Six magnets turn on a core of stacked sheets in a motor that runs at 8000 rpm, and this is the sheet. The core is 25 mm long and is pressed on a 12.05 mm shaft seat. Each magnet is 25 mm long, 8.7 mm wide and 2.7 mm thick at its middle, flat inside and round outside; the round faces must lie on one circle of 23.4 mm, evenly spaced. They are bonded on, and each pulls outward with 29 N at full speed. The field turns with the rotor. 8,000 cores a year are needed, which is 400,000 sheets.

Since the field hardly changes in a core that turns with it, a plain 0.5 mm grade, M400-50A, is enough, and fifty sheets make the 25 mm.

The flats follow from the magnets: 23.4 / 2 − 2.7 = 9.0 mm from the axis. That leaves 3.0 mm of steel between each flat and the 12 mm bore, which is 0.05 mm tight on its seat. Flats give the magnets their whole back to bond on, 8.7 × 25 mm, so 29 N is only 0.13 MPa.

Between the flats stand ridges 0.6 mm high. They form pockets 9.2 mm wide, which space the magnets with 0.25 mm of play on each side for the adhesive. A compound die cuts bore and outline in one stroke, so the flats are true to the shaft and the rotor needs less balancing.

The model, in CadQuery:

```python
"""Rotor lamination."""

import math

import cadquery as cq

CORE_BORE = 12
CORE_SHEET = 0.5
POLES, CORE_FLAT_R, RIDGE_H, POCKET_W = 6, 9, 0.6, 9.2
CORNER_R = 0.2


def turned(at, degrees):
    x, y = at
    c, s = math.cos(math.radians(degrees)), math.sin(math.radians(degrees))
    return x * c - y * s, x * s + y * c


CORE_OUTLINE = [turned((CORE_FLAT_R + rise, side * POCKET_W / 2), pole * 360 / POLES)
                for pole in range(POLES) for rise, side in ((RIDGE_H, -1), (0, -1), (0, 1), (RIDGE_H, 1))]

outline = cq.Sketch().polygon(CORE_OUTLINE + CORE_OUTLINE[:1]).vertices().fillet(CORNER_R).reset()

result = (
    cq.Workplane("XY")
    .placeSketch(outline)
    .extrude(CORE_SHEET)
    .faces(">Z")
    .workplane(origin=(0, 0, CORE_SHEET))
    .hole(CORE_BORE)
)
```
